Close the front of an upright box that holds an air conditioner's 100 V circuit board. The box's rim is flat, 84 mm wide and 160 mm high, with corners of 4 mm radius. From its centre, two bosses for 3.5 mm tapping screws lie on the upright centre line at ±85 mm, level with the rim and 7.5 mm across.

Two cable bushes sit in open notches in the lower rim. Their flats are flush with it, and the cover has to keep them in. Inside, a power supply and a relay carrying 15 A give off some heat, mostly rising to the top. No finger may reach live parts, and the material must not feed a fire. In front of the rim 6 mm is free. We need 200,000 a year, each fitted with a screwdriver.

A flat plate does all of this. Lying on the level rim, it closes the notches and traps the bushes by their flats, with no clips of its own.

It is moulded in V0 ABS, 2.4 mm thick, in a tool without slides: the whole plate lies in one half. Its outline follows the rim. Two rounded lugs, 8 mm wide, reach out over the bosses, with 4 mm holes at ±85 mm for the 3.5 mm screws.

Warm air leaves through eight upright slots in the upper half, centred 45 mm above the middle. Each is 24 mm long and 2.5 mm wide, too narrow for a finger. Together they open about 470 mm². Whether that is enough with the relay at 15 A has to be shown by a temperature test.

CAD program (CadQuery, mm):

```python
"""Box cover."""

import cadquery as cq

WALL = 2.4
CLEAR = 4
BOX = (84, 160, 44)
BOX_LUG = 85
BOX_LUGS = [(0, -BOX_LUG), (0, BOX_LUG)]

lugs = cq.Workplane("XY").slot2D(2 * BOX_LUG + 8, 8, 90).extrude(WALL)

cover = (
    cq.Workplane("XY")
    .box(*BOX[:2], WALL, centered=(True, True, False))
    .edges("|Z")
    .fillet(4)
    .union(lugs)
    .faces(">Z")
    .workplane(origin=(0, 0, 0))
    .pushPoints(BOX_LUGS)
    .hole(CLEAR)
    .faces(">Z")
    .workplane(origin=(0, 45, 0))
    .rarray(7, 1, 8, 1)
    .slot2D(24, 2.5, 90)
    .cutThruAll()
)

result = cover
```
